A lantern's glass door is locked by this sliding part, which drops under its own weight, may need a finger to press it home, and is lifted with one finger. Heights are from the mouth of the socket on the jamb: the socket is 2.4 mm square inside and 19 mm deep. A guide on the door, 2.4 mm square inside and 3 mm outside, runs from 47 to 70 mm above; its axis is 1 mm nearer the door than the socket's. The part must find the socket although its lower end can stray 1.02 mm outward, must not rattle when home, and must never come out of the guide. A 5 N pull on the door must not bend it for good, and lifting must take less than 5 N. The yearly number is 2,000.

The 47 mm between guide and socket makes this a bending problem. A 2 mm square shank sees 5 x 47 / 1.33 = 176 MPa, so I laser-cut it from 2 mm C260 brass sheet, half hard or harder.

A blunt tip would miss the socket. Mine tapers to a 0.3 mm square, by its outline one way and by 20 degree bevels the other. The point is set 0.2 mm toward the jamb, so it may stray 1.25 mm outward and still enter. Sideways, away from the door, it has only 0.85 mm, so a finger may have to steer it in.

The tip goes in 15 mm. It is 1 mm wide and bowed, and touches one wall 3 mm down and the other 12 mm down. Cut with 0.2 mm more bow than fits, it rubs over the last 4 mm, where a finger presses it home, and does not rattle; I estimate 2 to 3 N to lift it, still to be tested.

A drooping 10 mm tail takes the finger and meets the guide after 41 mm. The top is spread to 3 mm once it is through the guide, so neither end can escape.

The part in CadQuery (millimetres):

```python
"""Bolt, drawn as fitted: its top is spread and its tip sprung into the keeper, the socket on the jamb.

To cut it, set head_width = BOLT, so that it passes the guide, and preload = 0.2, the extra bow.
"""

from math import radians, tan
import cadquery as cq

TUBE = 3
GUIDE = 23
GUIDE_Z = 142
KEEPER = 19
KEEPER_Z = 76
KEEPER_OFFSET = 1  # further from the door than the guide, so that the door's edge passes freely
LATCH_WALL = 0.3
BOLT = 2  # square, in square tubes, so that the tail cannot swing into the doorway
BOLT_HEAD = 1  # spread over the guide's top
TAIL = 10
TAIL_WIDTH = 2.5
TAIL_Z = 4.5  # above the keeper
TAIL_DROOP = 20
TAIL_R = 2
TIP = 15
TIP_WIDTH = 1
TIP_ROOT = 3  # the bowed tip is a spring: down to here it bears on one wall of the keeper
TIP_CREST = 12  # and here on the other
POINT = 0.3
POINT_OFFSET = 0.2
POINT_BEVEL = 20  # on both faces of the sheet; it runs out below the crest
LATCH_BORE = TUBE - 2 * LATCH_WALL
BOLT_Z = KEEPER_Z + KEEPER
BOLT_TOP = GUIDE_Z + GUIDE - BOLT_Z


def bolt_blank(head_width, preload):
    """Shank, tail, bowed and pointed tip, and head, with z = 0 at the keeper's mouth."""
    play, shoulder = (LATCH_BORE - TIP_WIDTH) / 2, TAIL_Z - TAIL_WIDTH
    bow = [(play, shoulder, TIP_WIDTH), (play, -TIP_ROOT, TIP_WIDTH), (-play - preload, -TIP_CREST, TIP_WIDTH), (-POINT_OFFSET, -TIP, POINT)]
    shank = (
        cq.Workplane("XY", origin=(0, 0, shoulder))
        .box(BOLT, BOLT, BOLT_TOP - shoulder, centered=(True, True, False))
    )
    tail = (
        cq.Workplane("XY")
        .box(TAIL, BOLT, TAIL_WIDTH)
        .edges("|Y and <X")
        .fillet(TAIL_WIDTH / 3)
        .translate((-TAIL / 2, 0, 0))
        .rotate((0, 0, 0), (0, 1, 0), -TAIL_DROOP)
        .translate((0, 0, TAIL_Z))
    )
    tip = (
        cq.Workplane("XZ")
        .polyline([(x - KEEPER_OFFSET + way * width / 2, y) for way in (-1, 1) for x, y, width in bow[::-way]])
        .close()
        .extrude(BOLT / 2, both=True)
    )
    head = (
        cq.Workplane("XY", origin=(0, 0, BOLT_TOP))
        .box(head_width, BOLT, BOLT_HEAD * TUBE / head_width, centered=(True, True, False))
    )
    return (
        shank.union(tail)
        .edges("|Y")
        .edges(cq.selectors.NearestToPointSelector((-BOLT / 2, 0, TAIL_Z + TAIL_WIDTH / 2)))
        .fillet(TAIL_R)
        .union(tip)
        .union(head)
    )


head_width = TUBE
preload = 0

bevel = (
    cq.Workplane("YZ", origin=(0, POINT_OFFSET, -TIP))
    .polyline([(POINT / 2, 0), (POINT / 2 + BOLT, 0), (POINT / 2 + BOLT, BOLT / tan(radians(POINT_BEVEL)))])
    .close()
    .extrude(TUBE, both=True)
)
bolt = (
    bolt_blank(head_width, preload)
    .cut(bevel)
    .cut(bevel.mirror("XZ", (0, POINT_OFFSET, 0)))
)

result = bolt
```
